Base plate of a hydraulic gripper; it joins wrist, grip cylinder and gripper body. Datum: the tool axis, angles from the dowel.

- Wrist flange, 125 mm across: six M8 threads on a 100 mm circle from 30°, and an 8 mm dowel hole at (50, 0).
- Grip cylinder, 84 mm across, on the other face: six M8 threads on a 67 mm circle from 0°.
- Oil: two 5 mm ports at (0, ±18) pass from flange to cylinder at up to 240 bar. Both neighbours carry the O-rings.
- A sensor lead passes through the centre.
- Gripper body: a 194 mm tube, held by four M8 screws at (±78, ±20) from the cylinder's side.
- Loads: the cylinder pulls off the plate with 35 kN when gripping; the 50 kg load bends the joint with 0.3 kN m.
- Two a year.

Oil at 240 bar crosses both faces, so they must be flat and smooth. I turn a 194 mm disc from S355, 12 mm thick, and grind both faces. They stay unpainted where they seal.

The cylinder's screws come through from the wrist side, and the flange must sit flat over them, so they are countersunk. Each of the six takes 35 / 6 = 5.8 kN. The heads keep about 8.5 mm of plain face round the oil holes for the seals.

The wrist screws pass the other way through 9 mm holes on the 100 mm circle. Their heads clear the cylinder by 1.5 mm. The body's four screws go into M8 threads in the plate.

The dowel's hole is reamed to 7.98 mm, so the dowel is pressed in and stays with the gripper when it comes off. A 14 mm hole in the middle passes the sensor lead.

The part in build123d (millimetres):

```python
"""Gripper plate."""

import functools
import math
from collections import namedtuple
from build123d import *

def polar(r, degrees, about=(0, 0)):
    return about[0] + r * math.cos(math.radians(degrees)), about[1] + r * math.sin(math.radians(degrees))


def ring_of(d, count, start=0):
    return [polar(d / 2, start + 360 * k / count) for k in range(count)]


def grid(xs, ys):
    return [(x, y) for x in xs for y in ys]


S355 = "structural steel S355"
YELLOW = "#e8d200 paint"
OLIVE = "#3f443d paint"
CLEAR = {3: 3.4, 4: 4.5, 5: 5.5, 6: 6.6, 8: 9, 10: 11, 12: 13.5}
ROOT_T = 12
BARREL_D = 194
TOOL_BOLTS = ring_of(100, 6, 30)
OIL_PORTS = [(0, 18), (0, -18)]
GRIP_BOLTS, GRIP_RAM_BOLTS, DOWEL_SEAT = grid((78, -78), (20, -20)), ring_of(67, 6), 7.98  # the dowel is pressed into the gripper's plate
Eye = namedtuple("Eye", "x y r")
PIECES = {}


def outline(*corners):
    """A sketch through corners: (x, y) is sharp, (x, y, r) is rounded, and an Eye is wrapped round."""
    if sum(a[0] * b[1] - a[1] * b[0] for a, b in zip(corners, corners[1:] + corners[:1])) < 0:
        corners = corners[::-1]
    sides = []
    for a, b in zip(corners, corners[1:] + corners[:1]):
        ra, rb = (c.r if isinstance(c, Eye) else 0 for c in (a, b))
        heading = math.degrees(math.atan2(b[1] - a[1], b[0] - a[0]) + math.asin((ra - rb) / math.dist(a[:2], b[:2])))
        sides.append([polar(ra, heading - 90, a), polar(rb, heading - 90, b), heading])
    for k, corner in enumerate(corners):
        if len(corner) == 3 and not isinstance(corner, Eye):
            back = corner[2] * abs(math.tan(math.radians(sides[k][2] - sides[k - 1][2]) / 2))
            sides[k - 1][1], sides[k][0] = polar(-back, sides[k - 1][2], corner), polar(back, sides[k][2], corner)
    with BuildSketch() as sketch:
        with BuildLine():
            for before, side in zip(sides[-1:] + sides, sides):
                if math.dist(before[1], side[0]) > 1e-6:
                    TangentArc(before[1], side[0], tangent=polar(1, before[2]))
                Line(side[0], side[1])
        make_face()
    return sketch.sketch


def disc(d):
    with BuildSketch() as sketch:
        Circle(d / 2)
    return sketch.sketch


def plate(shape, t, holes=(), windows=(), plane=Plane.XY):
    """A flat plate; holes are (diameter, places). It stands on Plane.XY, and lies evenly about any other plane."""
    with BuildPart() as part:
        with BuildSketch(plane):
            add(shape)
            for window in windows:
                add(window, mode=Mode.SUBTRACT)
            for d, places in holes:
                with Locations(*[tuple(p[:2]) for p in places]):
                    Circle(d / 2, mode=Mode.SUBTRACT)
        if plane == Plane.XY:
            extrude(amount=t)
        else:
            extrude(amount=t / 2, both=True)
    return part.part


def turned(*profile, arc=360):
    """A profile of (diameter, z) corners, revolved about Z."""
    with BuildPart() as part:
        with BuildSketch(Plane.XZ):
            add(outline(*[(d / 2, z) for d, z in profile]))
        revolve(axis=Axis.Z, revolution_arc=arc)
    return part.part


def countersunk(d, top, places=((0, 0),)):
    """Feature: holes for ISO 10642 screws, from z = top down through z = 0."""
    head, hole = 2.24 * d, CLEAR[d]
    tool = turned((0, 0), (hole, 0), (hole, top - (head - hole) / 2), (head, top), (0, top))
    add([tool.moved(Pos(*p)) for p in places], mode=Mode.SUBTRACT)


def listed(entry, more=""):
    def note(function):
        make = functools.cache(function)
        make.piece = function.__name__[5:].replace("_", " ").capitalize() + more
        PIECES[make.piece] = entry if "bought" in entry else {"folder": function.__name__[5:], **entry}
        return make
    return note


def made(material, finish=YELLOW):
    return listed({"material": material, "finish": finish})


@made(S355, OLIVE)
def make_gripper_plate():
    with BuildPart() as part:
        add(plate(disc(BARREL_D), ROOT_T, [(CLEAR[8], TOOL_BOLTS), (8, GRIP_BOLTS), (DOWEL_SEAT, [(50, 0)]), (5, OIL_PORTS), (14, [(0, 0)])]))
        countersunk(8, ROOT_T, GRIP_RAM_BOLTS)
    return part.part


result = make_gripper_plate()
```
